Five joints of a robot arm each need a ring that carries torque from a sensor wheel to the arm and also holds the main bearing's outer ring, 500 a year in all. Heights are from the joint's parting plane. The arm's side ends in a face at 23 mm, with ten M3 threads and five 3 mm pins on a 101.8 mm circle. The bearing, 96 mm outside, stands 2 mm out of that face and has a 0.3 mm shim on top. The sensor's rim is 93 mm across, with its back at 38 mm, and comes with twelve M3 screws and six 3 mm pins on an 86 mm circle. On both circles the screws are evenly spaced and the pins stand midway between them, save one pin that is 4° off, so that the parts go together one way only: seen from the sensor, it is off clockwise on the wide circle and anticlockwise on the narrow one. Under it, a potentiometer track 79 mm across and 0.8 mm thick must be held with its back at 37.8 mm, facing down. Fixed parts inside reach 42.5 mm radius up to 28.5 mm, and screw heads 39.3 mm radius up to 31.5 mm. All of it slides into a 108 mm bore. The highest torque is 274 N m, in an emergency stop.

The ring steps in from a wide screw circle to a narrow one, over fixed parts that do not turn with it, so it becomes a bell. It is turned from 7075 tube, since both centring seats have to run true within 0.02 mm.

The foot is a flange 5 mm thick and 107.4 mm across. It seats metal to metal on the face at 23 mm and centres on the bearing itself; a lip above the shim nips the bearing's ring. Above the flange the wall is 2 mm thick. At 274 N m its shear stress is 274,000 / (2π × 46.5² × 2) = 10 MPa, so it need not be thicker.

The top turns inward at 32 mm, 0.5 mm above the fixed screw heads, and is 6 mm thick for the M3 threads. A lip 3 mm high centres the sensor's rim. Inside the screw circle, a ledge 1 mm lower takes the track, bonded at its edge. Pins share the torque at both circles.

The part in CadQuery (millimetres):

```python
"""Outer clamp ring. Seats on the output ring, nips the bearing's outer ring, and carries the sensor's rim and the potentiometer's track."""

import math
import cadquery as cq


def around(count, first=0):
    return tuple((first + 360 * k / count) % 360 for k in range(count))


BOND = 0.03
LEAD_IN = 0.3
CLEAR = {2: 2.4, 2.5: 2.9, 3: 3.4, 4: 4.5, 5: 5.5, 6: 6.6}  # ISO 273 medium
PIN_D = 3

SENSOR_Z = (38, 43)  # the spokes
CROSS_R, CROSS_Z = (40, 48), (17, 25)  # crossed roller bearing 80 x 96 x 8
CROSS_LAND, CLAMP_Z = 2.5, 23  # the ring centres on the bearing itself, and seats metal to metal at this level
SHIM_T = 0.3  # peeled to suit each bearing ring, so that it is nipped by 0.02 when the screwed faces meet
SHIM_TOP = CROSS_Z[1] + SHIM_T
DRUM_R = 53.7
BOLT_D = 3
OUTER_BOLTS_R, RIM_BOLTS_R = 50.9, 43
OUTER_BOLTS, RIM_BOLTS = around(10), around(12, 15)
OUTER_PINS, RIM_PINS = (14, *around(5, 18)[1:]), (4, *around(6)[1:])
OUTER_SEAT = 28
SENSOR_R = 46.5
BELL_R = 47.5
BELL_LIP = 3
TRACK_R = (28, 39.5)


def drills(radius, angles, d, z, depth):
    """Cutters for a circle of holes that go down from z."""
    places = [(radius * math.cos(math.radians(a)), radius * math.sin(math.radians(a))) for a in angles]
    return cq.Workplane("XY", origin=(0, 0, z)).pushPoints(places).circle(d / 2).extrude(-depth)


bore, land, seat = CROSS_R[1], CROSS_R[1] - CROSS_LAND, SENSOR_Z[0]
lip, track = seat + BELL_LIP, TRACK_R[1] + BOND

ring = (
    cq.Workplane("XZ")
    .polyline([
        (land, SHIM_TOP), (bore, SHIM_TOP),
        (bore, CLAMP_Z + LEAD_IN), (bore + LEAD_IN, CLAMP_Z),
        (DRUM_R, CLAMP_Z), (DRUM_R, OUTER_SEAT), (BELL_R, OUTER_SEAT), (BELL_R, lip),
        (SENSOR_R + LEAD_IN, lip), (SENSOR_R, lip - LEAD_IN),
        (SENSOR_R, seat),
        (track + LEAD_IN, seat), (track, seat - LEAD_IN),
        (track, seat - 1), (TRACK_R[1] - 2, seat - 1), (TRACK_R[1] - 2, seat - 3),
        (TRACK_R[1], seat - 6), (land, seat - 6),
    ])
    .close()
    .revolve(360, (0, 0), (0, 1))
)

ring = (
    ring
    .cut(drills(OUTER_BOLTS_R, OUTER_BOLTS, CLEAR[BOLT_D], OUTER_SEAT, OUTER_SEAT - CLAMP_Z))
    .cut(drills(OUTER_BOLTS_R, OUTER_PINS, PIN_D, OUTER_SEAT, OUTER_SEAT - CLAMP_Z))
    .cut(drills(RIM_BOLTS_R, RIM_BOLTS, BOLT_D, seat, 6))
    .cut(drills(RIM_BOLTS_R, RIM_PINS, PIN_D, seat, 6))
)

result = ring
```
